This is the lit window in a delivery robot's head, one at the front and one at the rear. It spreads the light of a lamp board and must read as a pair of round eyes 150 mm apart, even when dark.

Take the window's centre as datum. The window is 240 x 90 mm with round ends, in a 3 mm ABS cap. The pane goes in from behind. There the cap's inner face is an arc of 392 mm radius about an upright axis and leans inward 3° going up. From 37 mm above the datum it turns into the crown through a 22 mm radius; the crown's inside is 58 mm up. The lamp board, flat and 210 x 70 mm, stands 31 mm behind the inner face at the middle.

Nothing may stand proud of the cap. People will knock and wipe it. 120 a year, with little tooling money.

The pane must follow an arc, a lean and the start of the crown, so a flat sheet won't seat. I form it from 2 mm opal polycarbonate, which takes knocks better than acrylic. At 120 a year one forming buck is affordable and an injection mould isn't.

The outside copies the cap's inner face, set in 0.1 mm for glue. It measures 254 x 104 mm, so it laps the window by at least 7 mm all round. Its top edge, 52 mm above the centre, stays under the crown.

The eyes are two shallow domes at ±75 mm, 90 mm in radius and 2.5 mm high. They catch light when the lamps are off. With the 3 mm cap and the glue line, their tops end 0.6 mm below the outer surface. Eyes 3 mm high would end only 0.1 mm below it. That is too little, because a formed cap's wall varies by more: where it comes out 2.8 mm thick, they would stand 0.1 mm proud, while eyes of 2.5 mm still lie 0.4 mm deep.

The part in CadQuery (millimetres):

```python
"""Face panel, where it sits in the robot: the origin is on the floor, on the turning axis.

The window's centre is at x = 0, z = 1489, and the pane faces -y.
"""

import math
import cadquery as cq

END_Y, END_R = 340, 400  # reach and radius of both ends
END_CENTRE = END_R - END_Y
HALF, CORNER_R = 250, 100  # cabinet: half width, corner radius
ROOF_Z = 1400
TOP_Z = 1550
SKIN, DRAFT, BOND = 3, 3, 0.1  # formed wall, its draft, glue line
CAP_R = 25
FACE_W, FACE_H, FACE_Z = 240, 90, 1489
EYE_X, EYE_R, EYE_RISE = 75, 90, 2.5  # two round lenses in the pane: place, radius of their dome, height (below the cap's face even where its wall is thin)
FACE_T, FACE_LAP = 2, 7  # opal pane behind the window
Z = cq.Vector(0, 0, 1)
FAR = 2000


def lean(height):
    return height * math.tan(math.radians(DRAFT))


def cabinet_plan(inset):
    return (
        cq.Sketch()
        .push([(0, END_CENTRE)])
        .circle(END_R - inset)
        .reset()
        .push([(0, -END_CENTRE)])
        .circle(END_R - inset, mode="i")
        .reset()
        .rect(2 * (HALF - inset), FAR, mode="i")
        .reset()
        .vertices()
        .fillet(CORNER_R - inset)
    )


def head_body(inset, past=0):
    plans = [
        cabinet_plan(inset + lean(z - ROOF_Z)).moved(cq.Location(cq.Vector(0, 0, z)))
        for z in (ROOF_Z + 1 - past, TOP_Z - inset)
    ]
    return (
        cq.Workplane("XY")
        .placeSketch(*plans)
        .loft()
        .faces(">Z")
        .edges()
        .fillet(CAP_R - inset)
    )


def face_body(inset, past=0):
    """The pane's form, with its two lenses."""
    ring = END_R - SKIN - BOND - lean(FACE_Z - ROOF_Z)
    body = head_body(SKIN + BOND + inset, past)
    for x in (-EYE_X, EYE_X):
        out = cq.Vector(x, -math.sqrt(ring ** 2 - x ** 2), 0)
        eye = cq.Plane(
            origin=cq.Vector(0, END_CENTRE, FACE_Z) + out,
            xDir=Z.cross(out),
            normal=out.normalized() + Z * lean(1),
        )
        lens = (
            cq.Workplane(eye)
            .workplane(offset=EYE_RISE - EYE_R)
            .sphere(EYE_R - inset, angle1=70, angle2=90)
        )
        body = body.union(lens)
    return body


window = cq.Workplane("XY", origin=(0, -FAR / 2, FACE_Z)).box(
    FACE_W + 2 * FACE_LAP, FAR, FACE_H + 2 * FACE_LAP
)
panel = face_body(0).cut(face_body(FACE_T, 1)).intersect(window)

result = panel
```
